A quarter-turn handle closes a cabinet door against a soft gasket. This cam sits on its spindle, grips behind the door frame and works two rods that latch the corners. Distances are from the spindle's axis, toward the frame.

- Spindle: 8 mm square, 3.7 mm long, below a 12 mm shoulder, with an M6 thread in its end.
- Frame: its opening's edge is at 30 mm. The flat rear face to grip runs from 48 to 69 mm, level with the shoulder. The cabinet's wall is at 70.8 mm.
- Turned 90° to open, the cam must clear the frame.
- Draw the door in by at least the gasket's squeeze, 2.5 mm, against about 42 N.
- Each rod turns on a bush held by an M4 screw that reaches 4 mm into the cam. The rods move in opposite directions, by at least 40 mm.
- 500 a year, indoors.

One flat plate can do all three jobs, so the cam is laser cut from 4 mm DC01. That thickness gives the M4 screws their full 4 mm of thread and stands 0.3 mm proud of the spindle's square, so the end bolt clamps it.

The tongue reaches 60 mm and so overlaps the flat of the frame by 12 mm. A wing on its leading side has a milled ramp, 3 mm in 30, which covers the 2.5 mm squeeze; an 8 mm flat land then holds the door. The wing stands 27 mm off the axis. With the handle open it points at the frame and clears it by 3 mm.

The two rod holes lie opposite each other at 30 mm radius. The quarter turn carries them from 40° on one side of level to 50° on the other, which moves the rods 42 mm. Starting from level would give only 30 mm.

At the square hole, 42 × 54 / (13.8 × 4² / 6) = 62 MPa. The cam is tumbled and zinc plated.

The model, in build123d:

```python
"""Latch cam. The middle tongue, and a crank for each rod."""

from build123d import *

SQUARE = 8
CAM_REACH, CAM_W, CAM_T, CAM_LAND, CAM_RAMP = 60, 22, 4, 8, (22, 30, 3)  # the ramp works through a third of the turn
CRANK_R, CRANK_AT = 30, 140  # the cam's pin for the upper rod, latched
ROD_W = 14
CUT = Mode.SUBTRACT


def outline(points):
    return Face(Wire.make_polygon([Vector(*p) for p in points]))


def run(section, plane, length, mode=Mode.ADD):
    """Extrudes a section evenly to both sides of a plane."""
    extrude(plane.offset(-length / 2) * section, amount=length, dir=plane.z_dir, mode=mode)


length, width, drop = CAM_RAMP  # on a wing of the tongue, it draws the door onto its gasket
foot = CAM_LAND - CAM_W / 2
with BuildPart() as cam:
    with BuildSketch():
        with Locations((-CAM_REACH, -CAM_W / 2)):
            RectangleRounded(length, CAM_LAND + width, 4, align=Align.MIN)
        with Locations((CAM_W / 2, 0)):
            RectangleRounded(CAM_REACH + CAM_W / 2, CAM_W, 4, align=(Align.MAX, Align.CENTER))
        SlotCenterToCenter(2 * CRANK_R, ROD_W, rotation=CRANK_AT)
        Rectangle(SQUARE + 0.2, SQUARE + 0.2, mode=CUT)
        with PolarLocations(CRANK_R, 2, CRANK_AT):
            Circle(2, mode=CUT)  # tapped M4
    extrude(amount=-CAM_T)
    run(outline([(foot, 0), (foot + width, -drop), (foot + width, 0)]), Plane.YZ.offset(length / 2 - CAM_REACH), length, CUT)

result = cam.part
```
